Needed: the fixed centre of a 160 mm robot wheel with a motor inside it. It joins the motor's stator and the stub axle to the robot's plate. Distances run from the plate's outer face, along the axle.

- Plate: four M6 screws on a 60 mm circle, reaching 10 mm in.
- Stub axle: 25 mm press seat from 0 to 14 mm, with a collar behind, sunk in the plate.
- Stator: bore 74 mm, from 9 to 27 mm. Its windings start at 6.5 mm and leave 80 mm free inside; a sensor board lies at 5.5 mm.
- Motor plug: 12 mm round, at 47 mm radius, reached from behind.
- A turning bearing housing, 46 mm across, comes in to 10 mm from the plate.
- A lip seal in the turning rim runs on a 120 mm diameter, 3.3 mm from the plate.

Motor torque peaks at 7.5 N·m. Up to 830 N acts on the tyre, 20 mm out. Dusty hall; 4,000 a year.

One turned piece of 6061-T6 can be mounting flange, stator seat and seal track together, with the track hard-anodised. Stator seat and axle bore are cut in one chucking, because the motor's air gap depends on their running true.

The flange is 120 mm across and 4.5 mm thick. Its edge is the track for the lip seal, and its face stays 1 mm clear of the sensor board. Bare aluminium is too soft for that: dust caught under the lip would wear a groove in it and let dirt into the motor. So the edge is hard-anodised, 0.05 mm thick, and polished to Ra 0.2 to 0.8 µm, 120 mm across when finished. Half of the coat grows outward, so the edge is turned to 119.95 mm first. Axle bore, stator seat and threads are masked, because the coat would spoil their fits. A 78 mm shoulder fits inside the windings and stops the stator at 9 mm. The seat is 73.95 mm, which leaves room for adhesive; 7.5 N·m over that surface is only about 0.05 MPa of shear.

A 48 mm recess gives the turning bearing housing 1 mm all round and at its end. The axle is pressed into the remaining 9 mm of bore. Four blind M6 threads, 12 mm deep, sit in the thick ring between recess and seat, so no dirt gets through them. A 12 mm hole in the flange takes the motor's plug.

The model, in FreeCAD:

```python
"""Wheel hub."""

import math
import FreeCAD as App
import Part
from FreeCAD import Vector

MOUNT_PCD = 60
AXLE_SEAT_D = 25
STATOR_BORE = 74
STACK_AT = 9
STACK_L = 18
LEAD_R = 47
HEADER_D = 12
PITCH = {3: 0.5, 4: 0.7, 5: 0.8, 6: 1, 8: 1.25, 16: 2}
Z = Vector(0, 0, 1)
BOTH = (-1, 1)


def bolt_circle(pcd, count, start=0):
    turns = [math.radians(start + 360 * k / count) for k in range(count)]
    return [Vector(pcd / 2 * math.cos(a), pcd / 2 * math.sin(a), 0) for a in turns]


def tap_drill(size, depth):
    """Diameter and depth of the hole that a blind thread is cut in."""
    return round(size - PITCH[size], 1), depth + 3 * PITCH[size]


def blind_holes(size, points, depth):
    core, deep = tap_drill(size, depth)
    holes = []
    for at in points:
        holes.append(Part.makeCylinder(size / 2, depth, at, Z))
        holes.append(Part.makeCylinder(core / 2, deep, at, Z))
    return holes


def chamfered(profile):
    """The corners (r, z) of a turned profile, given as (diameter, z) or (diameter, z, chamfer)."""
    corners, points = [], [Vector(p[0] / 2, 0, p[1]) for p in profile]
    for k, point in enumerate(points):
        if len(profile[k]) > 2:
            for step in BOTH:
                edge = points[(k + step) % len(points)] - point
                corners.append(point + edge * (profile[k][2] / edge.Length))
        else:
            corners.append(point)
    return corners


def turn(profile):
    """Revolves a turned profile about z."""
    corners = chamfered(profile)
    section = Part.Face(Part.makePolygon(corners + corners[:1]))
    return section.revolve(Vector(0, 0, 0), Z, 360)


STACK_TOP = STACK_AT + STACK_L
HUB_FLANGE_T = 4.5
SEAL_BORE = 120  # over the edge's hard-anodised, polished coat
HUB_PROFILE = [
    (AXLE_SEAT_D, 0, 0.8),
    (SEAL_BORE, 0, 0.5),
    (SEAL_BORE, HUB_FLANGE_T, 0.5),
    (78, HUB_FLANGE_T),
    (78, STACK_AT),
    (STATOR_BORE - 0.05, STACK_AT),
    (STATOR_BORE - 0.05, STACK_TOP + 1, 1),
    (48, STACK_TOP + 1, 0.5),
    (48, 9),
    (AXLE_SEAT_D, 9),
]
HUB_HOLES = blind_holes(6, bolt_circle(MOUNT_PCD, 4, 45), 12)
HUB_HOLES.append(Part.makeCylinder(HEADER_D / 2, HUB_FLANGE_T, Vector(0, LEAD_R, 0), Z))

hub = turn(HUB_PROFILE).cut(HUB_HOLES)

result = hub
Part.show(result)
```
